- Holds an action camera of up to 155 g on a drone; the pilot sets its tilt by hand.
- The camera has two fingers, 3 mm thick with 3 mm between them, rounded to 7.5 mm about an M5 bolt. The nut is 8 mm across flats.
- Below lies a stiff carrier plate. Datum: its rear damper's axis, x right, y forward, mm.
- Rubber dampers stand out of the carrier at (0, 0) and (±20.7, 25.5), each with a flange 12 mm across and 1 mm thick and a 6.8 mm bore. An M3 safety screw passes down through each.
- The carrier has M3 clearance holes at (±7.6, 12.3) for screws from below.
- A hex key must pass at (±4, 20.7).
- A crash brings 76 N.
- One per craft, 2,000 a year.

I mould the fork in TPU, which gives in a crash and lets the bolt squeeze its prongs onto the camera's fingers.

Three prongs take the two fingers: 3 mm in the middle, gaps of 3.2 mm, and outer prongs of 5 mm. The bolt hole is 5.2 mm, and one outer prong has a hexagon 0.2 mm under the nut's size, which holds the nut. The gaps are cut 7.7 mm deep round the bolt, so the fingers can turn.

The base is 3 mm thick and covers all three dampers. Under it, a 0.8 mm sole rests on the carrier between the flanges. The flanges are 1 mm thick, so screwing the fork down squeezes them by 0.2 mm. Short spigots centre the dampers' bores. TPU holds no thread, so two holes under the outer prongs, where there is most depth, take M3 inserts. Two 4.4 mm holes pass the key. A small tab with a window stands beside the prongs.

CAD program (CadQuery, mm):

```python
"""Fork. The origin lies 33 mm behind the rear damper's axis, level with the underside of the base; x right, y forward, z up."""

import math
import cadquery as cq

WHEELBASE = 152
ARM = WHEELBASE / 2
MOTOR_XY = ARM / math.sqrt(2)
DRAFT, SQUEEZE = 1, 0.2  # press seats in TPU are smaller by SQUEEZE than what they hold
M3_CLEAR = 3.2
END_POST_X = 4
NOSE_POSTS = [(x * END_POST_X, MOTOR_XY) for x in (1, -1)]
DAMPER_X, DAMPER_Y, REAR_DAMPER_Y = 20.7, 58.5, 33
DAMPERS = [(DAMPER_X, DAMPER_Y), (-DAMPER_X, DAMPER_Y), (0, REAR_DAMPER_Y)]
INSERT_D = 4
INSERT_L = 4
DAMPER_FLANGE_T = 1
DAMPER_BORE = 6.8
DAMPER_SPIGOT = 1.5
FLANGE_SQUEEZE = 0.2
KEY_HOLE = 4.4
SOLE, SOLE_Y, SOLE_T = (22, 19.5), 49.8, DAMPER_FLANGE_T - FLANGE_SQUEEZE  # between the dampers' flanges the fork is screwed down on the carrier
FORK_T, FORK_EAR_R, FORK_EDGE_R = 3, 6, 0.8
FORK_WAIST, FORK_BROW, FORK_NOTCH = (29, 33.5, -20), (12.5, 61.5, 3), (6.3, 64.8, -3.5)
PRONG_Y, PRONG_Z, PRONG_R, PRONG_BLEND, FLANK_BLEND = 45.3, 9.6, 6.2, 2.5, 3.5
SOLE_SCREWS = [(x * 7.6, PRONG_Y) for x in (1, -1)]  # under the outer prongs
PRONG_MID, PRONG_GAP, PRONG_OUTER, PRONG_HOLE, FINGER_R = 3, 3.2, 5, 5.2, 7.7  # the action cameras' standard M5 finger mount
FORK_NUT_AF, FORK_NUT_T = 8, 2.5
FORK_TAB, FORK_TAB_AT, FORK_TAB_WINDOW, FORK_TAB_SILL = (9.5, 2.5, 10.5), (15.7, 52.2), (4.5, 3.5), 1.5


def flipped(points):
    """The same outline on the left side."""
    return [(-x, *rest) for x, *rest in reversed(points)]


def symmetric(half):
    """A whole outline from its right half."""
    return half + flipped([p for p in half if p[0]])


def rounded(width, height, r):
    """A rectangle with rounded corners."""
    return cq.Sketch().rect(width, height).vertices().fillet(r)


def belt(plane, circles, grow=0.0):
    """The outline that runs anticlockwise round circles (x, y, radius); a negative radius is a hollow."""
    circles = [(x, y, r + grow) for x, y, r in circles]
    normals = [math.atan2(y1 - y0, x1 - x0) - math.acos((r0 - r1) / math.hypot(x1 - x0, y1 - y0)) for (x0, y0, r0), (x1, y1, r1) in zip(circles, circles[1:] + circles[:1])]
    outline = cq.Workplane(plane)
    for k, (x, y, r) in enumerate(circles):
        sweep = math.copysign((math.copysign(1, r) * (normals[k] - normals[k - 1])) % math.tau, r)
        start, middle, end = [(x + r * math.cos(a), y + r * math.sin(a)) for a in (normals[k - 1], normals[k - 1] + sweep / 2, normals[k])]
        outline = outline.lineTo(*start) if k else outline.moveTo(*start)
        outline = outline.threePointArc(middle, end)
    return outline.close()


MOUNT_OUTLINE = symmetric([(*DAMPERS[2], FORK_EAR_R), FORK_WAIST, (*DAMPERS[0], FORK_EAR_R), FORK_BROW, FORK_NOTCH])
FORK_HALF = PRONG_MID / 2 + PRONG_GAP + PRONG_OUTER

lean = math.tan(math.radians(DRAFT))
flank = (PRONG_Y + PRONG_R + PRONG_BLEND + 0.1, FORK_T + PRONG_BLEND - 0.2, -PRONG_BLEND)
side_view = [(PRONG_Y + PRONG_R + PRONG_BLEND + 0.6, FORK_T - 0.8, 0.5), flank, (PRONG_Y, PRONG_Z, PRONG_R), (PRONG_Y - PRONG_R + 0.3, FORK_T - 0.8, 0.5)]
top, inner, outer = PRONG_Z + PRONG_R + 1, PRONG_MID / 2, PRONG_MID / 2 + PRONG_GAP
gap = (
    cq.Workplane("XZ")
    .polyline([(inner, 0), (outer, 0), (outer + lean * top / 2, top), (inner - lean * top / 2, top)])
    .close()
    .extrude(-2 * DAMPER_Y)
)
beside = (
    cq.Workplane("XZ")
    .polyline([(FORK_HALF + 5, FORK_T - 0.1), (FORK_HALF + 5, top), (FORK_HALF - lean * top, top), (FORK_HALF - lean * FORK_T, FORK_T - 0.1)])
    .close()
    .extrude(-2 * DAMPER_Y)
    .edges(cq.selectors.NearestToPointSelector((FORK_HALF, DAMPER_Y, FORK_T)))
    .fillet(FLANK_BLEND)
)
prongs = belt("YZ", side_view).extrude(FORK_HALF + FLANK_BLEND, both=True)
for space in (gap, beside):
    prongs = prongs.cut(space).cut(space.mirror("YZ"))
prongs = prongs.intersect(
    belt("XY", MOUNT_OUTLINE, -0.1)
    .extrude(top)
    .union(cq.Workplane(origin=(0, PRONG_Y, 0)).rect(2 * FORK_HALF + 0.1, 2 * PRONG_R + 0.2).extrude(top))
)

fork = belt("XY", MOUNT_OUTLINE).extrude(FORK_T, taper=DRAFT).faces(">Z").edges().fillet(FORK_EDGE_R)
fork = fork.union(
    cq.Workplane(origin=(0, PRONG_Y, 0))
    .placeSketch(rounded(2 * FORK_HALF + 0.2, 2 * PRONG_R + 0.4, 0.5))
    .extrude(FORK_T - 0.4, taper=DRAFT)
)
fork = fork.union(prongs)

# spigots in the dampers
spigot = cq.Solid.makeCone(DAMPER_BORE / 2 - 0.2, DAMPER_BORE / 2, DAMPER_SPIGOT, cq.Vector(0, 0, -DAMPER_SPIGOT))
fork = fork.union(cq.Workplane().pushPoints(DAMPERS).eachpoint(lambda loc: spigot.moved(loc)))

fork = fork.union(cq.Workplane(origin=(0, SOLE_Y, 0)).placeSketch(rounded(*SOLE, 2)).extrude(-SOLE_T))
for d, depth in ((INSERT_D, INSERT_L), (M3_CLEAR, INSERT_L + 0.6)):
    fork = fork.cut(cq.Workplane(origin=(0, 0, -SOLE_T)).pushPoints(SOLE_SCREWS).circle(d / 2).extrude(depth))

fork = fork.union(
    cq.Workplane(origin=(*FORK_TAB_AT, FORK_T - 1))
    .placeSketch(rounded(*FORK_TAB[:2], 0.6))
    .extrude(FORK_TAB[2] - FORK_T + 1, taper=DRAFT)
)
fork = fork.cut(
    cq.Workplane(origin=(*FORK_TAB_AT, FORK_T + FORK_TAB_SILL))
    .box(FORK_TAB_WINDOW[0], 2 * FORK_TAB[1], FORK_TAB_WINDOW[1], centered=(True, True, False))
)

for side in (1, -1):
    fork = fork.cut(
        cq.Workplane("YZ", origin=(side * (PRONG_MID + PRONG_GAP) / 2, PRONG_Y, PRONG_Z))
        .circle(FINGER_R)
        .extrude((PRONG_GAP - 0.1) / 2, both=True)
    )
fork = fork.cut(cq.Workplane("YZ", origin=(0, PRONG_Y, PRONG_Z)).circle(PRONG_HOLE / 2).extrude(FORK_HALF + 1, both=True))
fork = fork.cut(
    cq.Workplane("YZ", origin=(FORK_HALF - FORK_NUT_T - 0.2, PRONG_Y, PRONG_Z))
    .polygon(6, (FORK_NUT_AF - SQUEEZE) / math.cos(math.pi / 6))
    .extrude(FORK_NUT_T + FLANK_BLEND)
)
for places, d in ((DAMPERS, M3_CLEAR), (NOSE_POSTS, KEY_HOLE)):
    fork = fork.cut(cq.Workplane().pushPoints(places).circle(d / 2).extrude(top, both=True))

result = fork
```
